Three of these parts hang a steel cabinet door of about 26 kg on fixed vertical pins of 5 mm, about which it swings 118°. From the pin's axis, the flat inside of the door's skin lies 5 mm to the front, the door's folded rim starts 9 mm toward the hinge side and its foam seal 26 mm toward the door's middle, and the fixed half of the hinge leaves a gap 20.4 mm high. The door's middle is 385 mm from the axis and the outer hinges are 1280 mm apart, so the door's weight pulls on the top part with 255 × 385 / 1280 = 77 N; a stay 99 mm above it, which stops the open door, presses it onto its pin with up to 600 × 1379 / 1280 = 646 N; 1500 are needed a year, for damp plant rooms.

The pin needs an eye, and the door a flat 5 mm from the pin's axis. A strip of 2.5 mm DC01, laser-cut and curled, gives both in one piece. It is soft enough for so tight a curl and welds to the door's skin, with which it is then coated.

The eye is 10 mm across, so its outside just meets the skin and the strip runs off it flat on the sheet. The strip ends 20 mm from the pin's axis, 6 mm short of the seal. At 20 mm high the leaf has 0.2 mm of play above and below in its gap. With the door shut the strip lies in that gap too, so it is spot-welded through its flat: a bead along its upper or lower edge would strike the fixed half.

A curl is never quite round, so the bore is reamed to 5.2 mm, which leaves a wall of 2.4 mm. The stay's push bends the root of the curl: 646 N × 3.75 mm / (20 × 2.4² / 6 mm³) = 126 N/mm². That holds for a straight bar; the inside of so tight a curl, 3.8 mm in mean radius, takes 1.27 times as much, 160 N/mm². Soft DC01 may yield from 140, so the curl may take a slight set there, and a door thrown against its stay is to be tested.

The model, in build123d:

```python
"""Hinge leaf. A strip that is welded to the door's skin and curled round the pin."""

from math import cos, radians, sin
from build123d import *

HEAVY = 2.5
FIT = 0.2
SEAL_GAP = 5
LEAF_H = 20
HINGE_PIN_D = 5
LEAF_REACH, LEAF_CURL = 20, 275
CUT = Mode.SUBTRACT
PLANES = {"x": Plane.YZ, "y": Plane.XZ, "z": Plane.XY}  # sketch axes: (y, z), (x, z), (x, y)


def both(size):
    return (-size, size)


def polar(radius, angle):
    return (radius * cos(radians(angle)), radius * sin(radians(angle)))


def pad(axis, span, sketch, draft=0, mode=Mode.ADD):
    """Extrudes a sketch along an axis over span into the open part; with draft it narrows toward the span's end (widens, if negative)."""
    plane = PLANES[axis]
    start, end = (-s if axis == "y" else s for s in span)
    if draft:
        prisms = [Solid.extrude(face, (0, 0, abs(end - start))) for face in sketch.faces()]
        solids = [prism.draft(prism.faces().sort_by(Axis.Z)[1:-1], Plane.XY, draft) for prism in prisms]
        add([plane.offset(start).location * (s if end > start else s.mirror(Plane.XY)) for s in solids], mode=mode)
    else:
        extrude(plane.offset(min(start, end)).location * sketch, abs(end - start), dir=plane.z_dir, clean=mode != CUT, mode=mode)


r = SEAL_GAP
with BuildSketch() as section:
    Circle(r)
    Polygon((0, 0), *[polar(2 * r, angle) for angle in (LEAF_CURL - 90, 225, 270)], align=None, mode=CUT)
    with Locations((-LEAF_REACH / 2, HEAVY / 2 - r)):
        Rectangle(LEAF_REACH, HEAVY)
    Circle((HINGE_PIN_D + FIT) / 2, mode=CUT)
with BuildPart() as part:
    pad("z", both(LEAF_H / 2), section.sketch)

result = part.part
```
